These sheets form the 108 mm core of a servo motor's rotor, between shaft and magnets. Datum: the shaft axis.

- Shaft: ground seat Ø36.04, with an axial groove 6 wide and 1.7 deep. The core carries 30 N·m and must stay tight.
- Magnets: two rows of eight, glued on at 33 mm radius, each 43° wide. The rear row is turned 7.5° from the front row, and the glue needs something to locate each magnet.
- The stator's sheets, 0.5 mm thick, are punched with a Ø78 bore, and the disc that falls out is free to use.
- 1500 rpm.
- 216 a motor, 2,160,000 a year; one shape for both rows if possible.

The disc from the stator's bore costs nothing more in steel, so this sheet is stamped from it, in the same die. At Ø66 plus its ribs it fits well inside Ø78.

Eight ribs, 1 wide and 0.8 high, stand on the rim. Magnets of 43° on a 45° pitch leave 1.15 mm between them at that radius, so a rib fits with a little room for glue.

The bore is Ø36, held to +0.02 and -0.05. On the Ø36.04 seat it is tight at either limit. A tab 5.9 wide and 1.5 high runs in the shaft's groove and fixes the angle.

That tab also solves the stagger. It stands 3.75° off the middle of a pole. Turned over, the same sheet puts its poles 3.75° to the other side, so flipping the rear half of the stack gives the 7.5° with one die and one part.

CAD program (CadQuery, mm):

```python
"""Rotor lamination. Ribs locate the magnets. The tab stands half the stagger off a pole, so that the rear half of the stack, turned over, staggers its row."""

import cadquery as cq

SHEET = 0.5
POLES = 8
STAGGER = 7.5
CORE_D = 66
CORE_SEAT = 36
POLE_RIB_W = 1
POLE_RIB_H = 0.8
CORE_TAB_W = 5.9
CORE_TAB_H = 1.5


def magnet_angle(k):
    return 360 / POLES * k + STAGGER * (k // POLES - 0.5)


rib = (
    cq.Workplane("XY")
    .box(2 * POLE_RIB_H, POLE_RIB_W, SHEET, centered=(True, True, False))
    .edges("|Z")
    .fillet(SHEET / 2)
    .val()
)

tab = (
    cq.Workplane("XY")
    .box(CORE_TAB_W, 2 * CORE_TAB_H, SHEET, centered=(True, True, False))
    .edges("|Z")
    .fillet(SHEET / 2)
    .translate((0, CORE_SEAT / 2, 0))
)

lamination = (
    cq.Workplane("XY")
    .circle(CORE_D / 2)
    .circle(CORE_SEAT / 2)
    .extrude(SHEET)
    .polarArray(CORE_D / 2, magnet_angle(0.5), 360, POLES)
    .eachpoint(lambda loc: rib.moved(loc), combine=True)
    .union(tab)
)

result = lamination
```
